One key has to block two release buttons, one at each end of a server bezel. This part links them. 30,000 a year.

Datum: bezel centre, x right, y up; z 0 on the rails that back the part, mm.

- Button pegs, 3.5 x 2.8, at x ±192.2, y 0, resting at z 1.6. Pressed, they pass through z 0, sweeping |x| 189.4 to 194. Locked, solid material must lie under both.
- Rails either side of each peg, 4.5 apart; kerbs 8.4 apart; ribs in front at z 1.5.
- Lock pin, 2.5 diameter: from (148.7, 9.7) unlocked to (153.7, 9.7) locked, dipping to y 8.7 between.
- Two fixed lips behind the lower edge, at x ±67.2, reach up to y -2.2. The part goes in 2.1 high, over the pin, then slides down under them.

A thumb puts 65 N on a peg. The plastic bezel may shift the pegs by 0.7 against this part.

Thin, long and loaded across a short gap: that suits spring steel strip, 1.2 mm thick, blanked and pierced in one press tool. It leaves 0.3 mm of play under the ribs.

The bar is 8 mm wide and 386 mm long. Unlocked, the left peg has a 6.6 x 4.4 mm window and the right one passes the bar's tip, each with 1 mm to spare for the bezel's shift. Sliding 5 mm to the right brings steel under both.

The weakest place is the 3 mm web beyond the window. Over the 4.5 mm between rails, 65 N gives 65 × 4.5 / 4 / 0.72 = 102 MPa, which is little for this steel.

A flag, 9 mm wide, reaches up to the lock pin. Its cross slot is 2.8 mm wide, and long enough for both the pin's dip and the 2.1 mm slide at assembly. The strips beside the window are 1.8 mm, wider than the sheet is thick, so they pierce cleanly.

The model, in FreeCAD:

```python
"""Lock bar. Unlocked, the left peg stands over a window and the right one beyond the bar's tip; locked, both stand over steel."""

from math import cos, radians, sin
import FreeCAD as App
import Part
from FreeCAD import Vector

COLUMN = 5.6
ROW = 6.1
LIP = 1.8
PLAY = 0.3
LOCK_X = 27 * COLUMN
LOCK_Y = 2 * ROW
THROW = 3.5
PIN_D = 2.5
KEY_TURN = 90
STRIP = 1.2
STRIP_R = 0.8
BAR_W = 8
BAR_END_X = 198
FLAG_L = 9
FLAG_Y = 14
BAR_WINDOW_X, BAR_WINDOW_L, BAR_WINDOW_W = 191.7, 6.6, 4.4  # room for the shell's shrinkage and warmth
BAR_TRAVEL = 2 * THROW * sin(radians(KEY_TURN / 2))
BAR_ASIDE = LIP + PLAY
PIN_X, PIN_Y = -BAR_TRAVEL / 2, -THROW * cos(radians(KEY_TURN / 2))  # the lock's crank pin, unlocked
FLAG_X, BAR_TIP_X = LOCK_X + PIN_X, BAR_WINDOW_X - BAR_WINDOW_L / 2
BAR_CORNERS = [(-BAR_END_X, -BAR_W / 2), (BAR_TIP_X, -BAR_W / 2), (BAR_TIP_X, BAR_W / 2),
               (FLAG_X + FLAG_L / 2, BAR_W / 2), (FLAG_X + FLAG_L / 2, FLAG_Y), (FLAG_X - FLAG_L / 2, FLAG_Y),
               (FLAG_X - FLAG_L / 2, BAR_W / 2), (-BAR_END_X, BAR_W / 2)]
SLOT_W, SLOT_ENDS = PIN_D + PLAY, [(FLAG_X, LOCK_Y + PIN_Y - BAR_ASIDE), (FLAG_X, LOCK_Y + PIN_Y + PLAY)]


def upright_edges(shape):
    return [e for e in shape.Edges if e.BoundBox.ZLength > STRIP / 2]


window = Part.makeBox(BAR_WINDOW_L, BAR_WINDOW_W, STRIP,
                      Vector(-BAR_WINDOW_X - BAR_WINDOW_L / 2, -BAR_WINDOW_W / 2, 0))
window = window.makeFillet(STRIP / 2, upright_edges(window))

(x, y0), (_, y1) = SLOT_ENDS
r = SLOT_W / 2
slot_outline = [
    Part.Arc(Vector(x - r, y0, 0), Vector(x, y0 - r, 0), Vector(x + r, y0, 0)),
    Part.LineSegment(Vector(x + r, y0, 0), Vector(x + r, y1, 0)),
    Part.Arc(Vector(x + r, y1, 0), Vector(x, y1 + r, 0), Vector(x - r, y1, 0)),
    Part.LineSegment(Vector(x - r, y1, 0), Vector(x - r, y0, 0)),
]
slot = Part.Face(Part.Wire([c.toShape() for c in slot_outline])).extrude(Vector(0, 0, STRIP))

outline = Part.makePolygon([Vector(px, py, 0) for px, py in BAR_CORNERS + BAR_CORNERS[:1]])
bar = Part.Face(outline).extrude(Vector(0, 0, STRIP))
bar = bar.makeFillet(STRIP_R, upright_edges(bar))
bar = bar.cut(window).cut(slot)

result = bar
Part.show(result)
```
